A wheeled greenhouse machine stands on a cross member that joins two pull-out wheel legs to two upright posts. Positions are from the member's middle.

- Two legs of 25 × 25 mm square tube slide in from the ends. Pulled right out, their inner ends are 96 mm from the middle. Each must lock anywhere in its travel.
- Each leg has a 6 mm wide slot at mid-height of its front face. A fixed stop must enter it 110 mm from the middle.
- Posts of 25 mm square tube stand on top at 105 mm to either side.
- A 15 mm standpipe inside one post is located 1.5 mm deep in the top face.
- One wheel may push up with 590 N, 410 mm from the middle.
- Water running down both posts must get out.
- 25 a year.

The member has to guide, carry and drain, and one piece of square tube does all three. I take S235 precision tube, 30 × 30 × 2 mm, with its inside seam scarfed so that the legs slide, sawn to 330 mm, drilled, welded to the posts and zinc-plated. Its 26 mm bore leaves 0.5 mm on each side of a leg, and at full reach it still holds 69 mm of it.

The wheel load gives 590 × (410 − 105) = 180 N m at a post. At the weakest section, across the 15 mm standpipe hole, that is about 150 MPa, without counting the welded post's help.

A 10.5 mm hole in the underside, 20 mm from each end, centres a weld nut for the M8 clamp bolt. M4 threads in the front wall take the stop screws. Under the plain post a 10 mm hole lets water and plating bath through. The standpipe fills its own hole, so a 4 mm drain sits beside it, in the post's corner.

CAD program (build123d, mm):

```python
"""Foot sleeve.

z runs along it from the near end, so its middle is at z = 165; its top faces -x and its front -y.
"""

from collections import namedtuple
from build123d import *

TUBE_L = 30
TUBE_WALL, TUBE_R = 2, 3
VENT, DRAIN, DRAIN_OFF = 10, 4, 8.3  # plating bath and water drain from the posts, the far one's in a corner beside the standpipe
CLAMP_HOLE = 10.5
CLAMP_FROM_END = 20
FOOT_SLEEVE_L = 330
LEG_STOP_Y = 110
LEG_STOP_D = 4
POST_Y = 105
STANDPIPE_D = 15
STUD_HEAD, STUD_SUNK = 17.9, 0.3  # a countersunk head to ISO 10642 and its depth under the face; this part has none
PX = (1, 0, 0)
PY = (0, 1, 0)
UP, DOWN = (Align.CENTER, Align.CENTER, Align.MIN), (Align.CENTER, Align.CENTER, Align.MAX)
SIDES = (-1, 1)
BREAK = 0.5  # lead-in on turned ends and reamed holes
DRILL_POINT = 0.3  # in diameters
PITCH = {3: 0.5, 4: 0.7, 5: 0.8, 6: 1, 8: 1.25, 10: 1.5, 16: 1.5}
Bore = namedtuple("Bore", "kind at along d depth", defaults=[0])  # kind: drill, ream or tap through; sunk for a thread under a stud's head, blind for a blind thread, port for a plain blind hole


def core_depth(hole):
    """How deep the tap drill goes under a blind thread."""
    return hole.depth + 3 * PITCH[hole.d]


def bore(holes):
    """Cuts drilled, reamed and tapped holes into the part that is being built."""
    for hole in holes:
        with Locations(Plane(hole.at, z_dir=hole.along)):
            Cylinder(hole.d / 2, hole.depth, align=UP, mode=Mode.SUBTRACT)
            if hole.kind == "blind":
                Cylinder((hole.d - PITCH[hole.d]) / 2, core_depth(hole), align=UP, mode=Mode.SUBTRACT)
            if hole.kind == "port":
                with Locations((0, 0, hole.depth)):
                    Cone(hole.d / 2, 0, DRILL_POINT * hole.d, align=UP, mode=Mode.SUBTRACT)
            if hole.kind == "sunk":
                Cone(STUD_HEAD / 2 + STUD_SUNK, 0, STUD_HEAD / 2 + STUD_SUNK, align=UP, mode=Mode.SUBTRACT)
            if hole.kind == "ream":
                Cone(hole.d / 2 + BREAK, hole.d / 2, BREAK, align=UP, mode=Mode.SUBTRACT)
                with Locations((0, 0, hole.depth)):
                    Cone(hole.d / 2, hole.d / 2 + BREAK, BREAK, align=DOWN, mode=Mode.SUBTRACT)


def wall_hole(size, z, d=CLAMP_HOLE, side=1):
    """A hole through a square tube's +x or -x wall."""
    return Bore("drill", (side * size / 2, 0, z), (-side, 0, 0), d, 2 * TUBE_WALL)


FOOT_SLEEVE_HOLES = [*[wall_hole(TUBE_L, z) for z in (CLAMP_FROM_END, FOOT_SLEEVE_L - CLAMP_FROM_END)],
                     *[wall_hole(TUBE_L, FOOT_SLEEVE_L / 2 + s * POST_Y, d, -1) for s, d in zip(SIDES, (VENT, STANDPIPE_D))],
                     Bore("drill", (-TUBE_L / 2, DRAIN_OFF, FOOT_SLEEVE_L / 2 + POST_Y + DRAIN_OFF), PX, DRAIN, TUBE_WALL),
                     *[Bore("tap", (0, -TUBE_L / 2, FOOT_SLEEVE_L / 2 + s * LEG_STOP_Y), PY, LEG_STOP_D, TUBE_WALL) for s in SIDES]]
size = TUBE_L
length = FOOT_SLEEVE_L
holes = FOOT_SLEEVE_HOLES
wall = TUBE_WALL

with BuildPart() as tube:
    with BuildSketch():
        RectangleRounded(size, size, TUBE_R)
        RectangleRounded(size - 2 * wall, size - 2 * wall, max(TUBE_R - wall, BREAK), mode=Mode.SUBTRACT)
    extrude(amount=length)
    bore(holes)

result = tube.part
```
